- Holds the foot of a hardened Ø2.00 gear pin in a glass-filled nylon deck, and keeps the pin upright.
- Two per servo, so 200,000 a year.
- The pin is pushed in from above and must not turn or work loose.
- The nylon round it is Ø6.8 outside. At the shallower place there is 2.3 of depth, including the floor that must remain. The hole in the nylon will be made to suit.
- A gear turns on the pin just above. At one place its end face is steel, up to Ø3.8; at the other it is the flat face of an aluminium wheel, Ø15.7, with a steel pinion flush in it. It rubs on the top of this part, which must stand at least 0.1 above the nylon.
- Side load from the pin: up to 150 N at stall.
- Lithium grease, indoor temperatures.

Pressed straight into nylon, a Ø2 pin with 150 N on 1.6 of depth would load it with 47 MPa. A bush Ø4.5 brings the mean down to 150 / (4.5 × 1.3) = 26 MPa between its chamfers and still leaves over 1.1 of nylon round it.

Brass C360 turns quickly from bar and runs well against a greased steel gear. Spur gears hardly press endways, so the greased aluminium wheel can run on it too. The outside needs a knurl to bite into the moulding, as a plain bush can work loose when the nylon creeps. The knurl is straight, with 12 grooves 0.12 deep, and Ø4.5 over its crests; a hole of Ø4.46 lets them press in by 0.02 a side. The grooves take a fifth of the way round, so until nylon fills them the crests press with 150 / (4.5 × 1.3 × 0.8) = 32 MPa, still well below the bare pin's 47.

The length is 1.7. With the top 0.2 proud, 0.8 of the 2.3 stays as floor. The top face is flat out to Ø4.2, so the whole Ø3.8 gear end bears on brass. The aluminium wheel reaches out over the nylon, and the proud top keeps it clear.

The bore is 1.98, sized with a round broach, and grips the pin by 0.02. Its upper mouth opens to Ø2.32 over 0.3, so the pin starts straight. Chamfers of 0.15 on the outside lead the bush into its seat.

The model, in build123d:

```python
"""Deck bush."""

from collections import namedtuple
from build123d import *

lead_in = 0.3
pin_d = 2
pin_press = 0.02
bore_lead = 0.17  # a bore's mouth widens so much a side, at 30 degrees
Bush = namedtuple("Bush", "d length bore")
deck_bush = Bush(4.5, 1.7, pin_d - pin_press)
bush_chamfer = 0.15
bush_knurl = 0.12  # depth of the straight knurl's grooves; they run out in the chamfers
knurl_grooves = 12  # few, so that the crests between them are wide enough for the pin's side load
gear_chamfer = 0.1


def half_section(points):
    """A turned piece's half section from (diameter, z) points."""
    with BuildSketch(Plane.XZ) as section:
        Polygon(*[(d / 2, z) for d, z in points], align=None)
    return section.sketch


def band(d, z0, z1, low=gear_chamfer, high=gear_chamfer):
    """(diameter, z) points of one outside diameter with its chamfers; negative chamfers open a bore's mouth."""
    start = [(d - 2 * low, z0), (d, z0 + abs(low))] if low else [(d, z0)]
    end = [(d, z1 - abs(high)), (d - 2 * high, z1)] if high else [(d, z1)]
    return start + end


def bush_outline(bush):
    return band(bush.d, 0, bush.length, bush_chamfer, bush_chamfer)


size = deck_bush

mouth = [(size.bore + 2 * bore_lead, size.length), (size.bore, size.length - lead_in)]
with BuildPart() as bush:
    revolve(half_section([(size.bore, 0), *bush_outline(size), *mouth]), Axis.Z)
    # Straight knurl: the corner of a square cuts each groove, and a crest stands on +x
    with BuildSketch():
        with PolarLocations(size.d / 2, knurl_grooves, start_angle=180 / knurl_grooves):
            Rectangle(2**0.5 * bush_knurl, 2**0.5 * bush_knurl, rotation=45)
    extrude(amount=size.length, mode=Mode.SUBTRACT)

result = bush.part
```
